- Carries one finger of a robot hand and the electric cylinder that bends it; finger and block come off together.
- Datum: the knuckle's pin; y toward the hand's back, z toward the fingertip.
- Finger: root 12 mm wide, bends 85° toward the palm.
- Pins across the finger, 2 mm thick and 18 long, with one end knurled to 2.3 mm: knuckle (0, 0), link (−4.1, −3.7), cylinder's rear eye (7, −48).
- Cylinder: 10 mm square, from z −51 to −13; swings up to 2° about its eye. 100 N, 150 peak; with the link's push the knuckle's pin then carries up to 230 N.
- Palm plate: 3 mm thick, its upper face at y −10. Two 3.4 mm holes at z −44 and −24, 4 mm off the finger's middle; to the left for two fingers of a hand, to the right for the others.
- Next finger: 19 mm away.
- Four a hand, eight a robot, 800 a year.

All eight fingers should share one block. It therefore has four screw holes, two to each side of its middle, and each finger uses the pair that meets the palm plate's holes.

Printed PA12 needs no mould and is tough enough for the pins. Their holes are 1.97 mm, and the knurled ends bite into the nylon. The knuckle's two ears are 3.1 mm thick and 12.4 mm apart, so the 18 mm pin sits 2.8 mm deep in each. At 230 N they see 230 / (2 × 2.8 × 2) = 21 MPa.

The block is 18.6 mm wide, which leaves 0.4 mm to the next finger. The cylinder lies in a channel 10.4 mm wide and open on top, with 1 mm free beneath it, so it can swing as the finger bends and takes no side load.

Below the channel 11 mm of solid nylon hold the 2.3 mm screw holes, 9 mm deep, for self-tapping screws.

The model, in build123d:

```python
"""Finger block. Each finger comes off the palm plate with its own block, pins and cylinder."""

import math
from dataclasses import dataclass
from build123d import *

FINGER_PITCH = 19
ROOT_WIDE = 12
PIN_D = 2
LINK_ARM = 5.5
PIN_SEAT = PIN_D - 0.03
CYLINDER = 10
CYLINDER_Y = 7
CYLINDER_FRONT = -13
CYLINDER_EYE = -48
CYLINDER_BED = 1
CRADLE_WIDE, CRADLE_BACK, CRADLE_SCREW_X, CRADLE_SCREW_Z = FINGER_PITCH - 0.4, -54, 4, (-44, -24)


@dataclass(frozen=True)
class Digit:
    name: str
    first: float
    second: float
    range: float
    bent: float  # as it stands
    lever: float  # of the cylinder's rod
    back: float  # open, it leans so far back from its cylinder's line
    low: float  # underside of its cradle
    cover: float  # where its cover starts


FINGER = Digit("Finger", 40, 36, 85, 50, 8.5, 0, -10, 4)


def circle_points(d, count, start=0):
    return [(d / 2 * math.cos(a), d / 2 * math.sin(a)) for a in (math.radians(start + 360 * k / count) for k in range(count))]


def polar(r, angle):
    return circle_points(2 * r, 1, angle)[0]


def discs(d, points):
    with BuildSketch() as sketch:
        with Locations(*points):
            Circle(d / 2)
    return sketch.sketch


def hull(*circles):
    """The outline that a band round circles (x, y, radius) takes; they are listed anticlockwise."""
    corners = []
    for (x, y, r), (u, v, s) in zip(circles, circles[1:] + circles[:1]):
        a = math.atan2(v - y, u - x) - math.acos((r - s) / math.hypot(u - x, v - y))
        corners += [(x + r * math.cos(a), y + r * math.sin(a)), (u + s * math.cos(a), v + s * math.sin(a))]
    with BuildSketch() as sketch:
        Polygon(*corners, align=None)
        for x, y, r in circles:
            with Locations((x, y)):
                Circle(r)
    return sketch.sketch


def slab(outline, z0, z1, plane=Plane.XY):
    with BuildPart() as part:
        with BuildSketch(plane.offset(z0)):
            add(outline)
        extrude(amount=z1 - z0)
    return part.part


def brick(x, y, z):
    """A box between pairs of coordinates."""
    with BuildPart() as part:
        with Locations(tuple(sum(pair) / 2 for pair in (x, y, z))):
            Box(*(abs(b - a) for a, b in (x, y, z)))
    return part.part


PILOT_HOLE = {2.2: 1.7, 2.9: 2.3}  # for screws that form their own thread
PALM = Plane((0, 0, 0), x_dir=(-1, 0, 0), z_dir=(0, 1, 0))  # its y runs along the hand, its z toward the hand's back


def cradle_pins(d):
    """The knuckle, the link's pin and the cylinder's eye."""
    return [(0, 0), polar(LINK_ARM, 180 + d.range / 2 - d.back), (CYLINDER_Y, CYLINDER_EYE)]


def across_x(outline, wide):
    return slab(outline, -wide / 2, wide / 2, Plane.YZ)


def cylinder_room(back):
    return brick((-CYLINDER / 2 - 0.2, CYLINDER / 2 + 0.2), (CYLINDER_BED, 20), (back, 0))


def cradle(d):
    """The two ears of a knuckle, and the channel in which its cylinder swings a few degrees on its rear eye."""
    with BuildPart() as part:
        add(across_x(hull((0, 0, 4.5), (*cradle_pins(d)[1], 3.2), (d.low + 3.5, CYLINDER_FRONT - 3, 3), (d.low + 11, CYLINDER_FRONT - 3, 3)), CRADLE_WIDE))
        add(brick((-ROOT_WIDE / 2 - 0.2, ROOT_WIDE / 2 + 0.2), (-20, 20), (CYLINDER_FRONT, 20)), mode=Mode.SUBTRACT)
        add(brick((-CRADLE_WIDE / 2, CRADLE_WIDE / 2), (d.low, CYLINDER_Y + 3), (CRADLE_BACK, CYLINDER_FRONT)))
        add([cylinder_room(CRADLE_BACK - 1), across_x(discs(PIN_SEAT, cradle_pins(d)), CRADLE_WIDE)], mode=Mode.SUBTRACT)
    return part.part


with BuildPart() as part:
    add(cradle(FINGER))
    add(slab(discs(PILOT_HOLE[2.9], [(k * CRADLE_SCREW_X, z) for k in (-1, 1) for z in CRADLE_SCREW_Z]), FINGER.low, FINGER.low + 9, PALM), mode=Mode.SUBTRACT)

result = part.part
```
